A flight controller, 36 mm square, sits on a drone's deck and needs a guard over it that also holds a small radio receiver by a strap. The guard rests on four pillars, tapped M3, at the corners of a 45 mm square and 20 mm high; screw heads on top are 5.6 mm across. The receiver weighs a few grams, and nothing else loads the piece in normal use. It is the highest piece on the craft, so every gram there counts. Production is 2,000 a year.

A plain square of 1 mm phenolic laminate, routed from sheet, covers the controller and bears a receiver of a few grams. I make it 54 mm across, which puts 4.5 mm between each pillar's centre and the edge and leaves 1.7 mm of sheet outside the screw heads. The corners have a 3 mm radius.

The four holes are 3.2 mm, clearance for M3. One slot, 38 × 4 mm, runs through the middle. The receiver's strap passes through it and round the edge, so the receiver needs no screw holes of its own, and any make can be fitted.

CAD program (OpenSCAD, mm):

```openscad
// Top deck. Guards the flight controller and carries the receiver.

$fn = 96;

deck_sheet = 1;
bolt_hole = 3.2;
window_r = 3;
top_pitch = 45;
top_deck = 54;
top_slot = [38, 4];
eps = 0.01;

module rounded_square(size, r) {
    offset(r) square(size - 2 * r, center = true);
}

module slot(length, width) {
    hull()
        for (x = [-1, 1])
            translate([x * (length - width) / 2, 0])
                circle(d = width);
}

difference() {
    linear_extrude(deck_sheet)
        difference() {
            rounded_square(top_deck, window_r);
            slot(top_slot[0], top_slot[1]);
        }
    for (x = [-1, 1], y = [-1, 1])
        translate([x * top_pitch / 2, y * top_pitch / 2, -eps])
            cylinder(d = bolt_hole, h = deck_sheet + 2 * eps);
}
```
